Design the post of a portable gantry crane's leg, 600 a year, for indoor use. It stands on a base beam; from that beam's top, a bracket caps the post at 2,834 mm, and a seat welded to one face carries the track at 2,748 mm. At the foot it stands midway between two fixed side plates 100 mm apart, to which plates welded on the post are bolted; the bolts' 24 mm washers leave 102 mm of width for the post. The post takes 24.9 kN downward, and in another case a bending moment of 8.5 kN m at the seat with 17 kN downward. Nothing braces its top against sway, and the floor is 300 mm below the base beam's top.

Sway and bending come from both directions, so a square tube suits. I choose 90 × 90 mm with a 6 mm wall in S355. The 8.5 kN m moment gives 170 MPa over 49,900 mm³, and the axial load adds 9 MPa, about half of yield. As a post free to sway, with an effective length of 2 × 3.05 m, it buckles at about 125 kN, five times its load.

The width also suits the foot. It leaves 5 mm on each side for the welded plates, and 6 mm between the post and the washers for a weld bead. The tube is stock, sawn square to 2,834 mm, with no holes. Its open lower end vents the tube while the cap is welded on.

The part in build123d (millimetres):

```python
"""Upright."""

from build123d import *

UNDER_BEAM = 3048
BEAM_H = 150
UPRIGHT, UPRIGHT_R = 90, 10
BASE = 100
TUBE_WALL = 6
HEAD_H = 70
THICK = 10
HEAD_RISE = 6  # top of the bracket that caps the post, above the track's top
CASTOR_H = 190
BASE_BOTTOM = CASTOR_H + THICK
BASE_TOP = BASE_BOTTOM + BASE
HEAD_TOP = UNDER_BEAM + BEAM_H + HEAD_RISE
UPRIGHT_L = HEAD_TOP - HEAD_H - BASE_TOP

with BuildPart() as upright:
    with BuildSketch():
        RectangleRounded(UPRIGHT, UPRIGHT, UPRIGHT_R)
        offset(amount=-TUBE_WALL, mode=Mode.SUBTRACT)
    extrude(amount=UPRIGHT_L)

result = upright.part
```
